- Function: hold a cable-chain bracket at a fixed distance behind a machine carriage, so that cables can turn on the bracket's deck.
- Datum: the rear face of the carriage's upright rib, 50 mm wide.
- The bracket's upright flange, 5 mm thick, has its front face 72 mm behind the datum.
- Two M6 screws, 90 mm long, run from the flange into the rib, level with each other and 26 mm apart.
- The underside of the bracket's deck is 19 mm above the screws; the flange ends 14 mm below them.
- The chain and cables pull with about 30 N, 120 mm to one side. Screw preload is about 10 kN each.
- The bracket is steel and painted.
- 240 a year.

The cable load is tiny; what the piece really carries is the screws' preload, 20 kN in compression. Two loose sleeves would do that, but they fall about during fitting and give the bracket a narrow stand. One rectangular tube around both screws is simpler.

I choose 50 × 25 × 2.5 mm. It is as wide as the rib, so it resists the sideways pull well. The inside is 45 × 20 mm, and the screws pass with more than 6 mm to spare, so no holes have to be drilled. The wall's 334 mm² carries the preload at 60 MPa in S235. At 25 mm high the tube stays 6.5 mm below the deck and within the flange.

The saw cuts it to 72 mm, and both ends are the seating faces. It is welded to the bracket, which leaves the fitter one part to hold while he starts the screws.

CAD program (OpenSCAD, mm):

```openscad
// Chain arm block. y = 0 lies on the bracket's flange and y = 72 on the rib's rear face; z is up.

$fn = 96;

RIB_W = 50;
ARM_BLOCK_L = 72;
ARM_BLOCK_H = 25;
ARM_BLOCK_WALL = 2.5;

module rectangle_rounded(width, height, radius) {
    offset(r = radius)
        square([width - 2 * radius, height - 2 * radius], center = true);
}

module tube_section(width, height, wall) {
    difference() {
        rectangle_rounded(width, height, 2 * wall);
        rectangle_rounded(width - 2 * wall, height - 2 * wall, wall);
    }
}

rotate([-90, 0, 0])
    linear_extrude(height = ARM_BLOCK_L)
        tube_section(RIB_W, ARM_BLOCK_H, ARM_BLOCK_WALL);
```
